- One of two parallel walls of a drone's landing leg.
- Datum: ground level and the hub's axis. The leg's centre is 204 mm out.
- Above: the arm's floor, underside at 97 mm. From 190 mm outward it curves up at 904 mm radius. Over the middle of this wall it has a slot 15.6 mm long for a tab of the arm's wall, which ends 0.1 mm short of the underside.
- Below: a 3 mm pad, 46 mm long in the arm's direction.
- Two 4 mm cross-walls stand flush with the leg's inner and outer edges, 181 and 227 mm out. Each has tabs 22 mm high, centred at 65 and 30 mm.
- A 34 mm wide splice is glued to the inner face from the top down to 45 mm.
- A 3.6 mm cable tie from the arm passes through the leg on its centreline, about 75 mm up.
- Landing: 572 N up with 286 N of drift, on one leg.
- 120 a year; stones, ash, dew.

A landing on one foot presses this wall and, with drift along the arm, bends it in its own plane. I cut it by laser from 4 mm birch plywood, 46 mm wide like the pad.

The top edge follows the arm's floor: flat, then curved at 904 mm. The landing force therefore goes into the floor along about 15 mm at each end of the edge; between them lies the floor's slot. The glue only has to hold against tilting and against the drift's push along the floor.

Each edge has two notches, 4 mm deep and 22.2 mm high, for the cross-walls' tabs. On the centreline a slot of 10 × 22 mm, centred 67 mm up, passes the tie; its round ends avoid sharp corners. A second equal slot lies below.

At the upper slot two such walls keep 2 × 28 × 4 = 224 mm², so 572 N gives 2.6 MPa. Drift adds 286 N × 73 mm / 1,890 mm³ = 11 MPa where the slot's straight part ends. That makes 14 MPa even if the cross-walls carry nothing.

CAD program (build123d, mm):

```python
"""Leg side. Lies flat: x is outward from the hub's axis and y is up, with y = 0 at the top of the arms, 205 mm above the ground."""

from build123d import *

PLY = 4
PLAY = 0.2  # tab in slot
STAND = 205  # ground to the top of the arms
DEPTH = 104  # from the top of the arms down to the upper face of the arm's floor, where it is flat
BEND_AT = 190
BEND_R = 900
LEG_FROM, LEG_L = 181, 46
LEG_AT = LEG_FROM + LEG_L / 2
FOOT_T = 3
LEG_SLOTS, LEG_SLOT = (-138, -173), (22, 10)
LEG_FINGERS, LEG_FINGER = (-140, -175), 22

with BuildPart() as side:
    with BuildSketch():
        with Locations((LEG_AT, FOOT_T - STAND)):
            Rectangle(LEG_L, STAND - DEPTH, align=(Align.CENTER, Align.MIN))
        with Locations((BEND_AT, BEND_R - DEPTH)):
            Circle(BEND_R + PLY, mode=Mode.SUBTRACT)  # follows the underside of the arm's floor
        with Locations((BEND_AT, -DEPTH - PLY)):
            Rectangle(LEG_L, LEG_L, align=(Align.MAX, Align.MIN), mode=Mode.SUBTRACT)
        with Locations([(x, z) for x in (LEG_FROM, LEG_FROM + LEG_L) for z in LEG_FINGERS]):
            Rectangle(2 * PLY, LEG_FINGER + PLAY, mode=Mode.SUBTRACT)
        with Locations([(LEG_AT, z) for z in LEG_SLOTS]):
            SlotOverall(*LEG_SLOT, rotation=90, mode=Mode.SUBTRACT)
    extrude(amount=PLY)

result = side.part
```
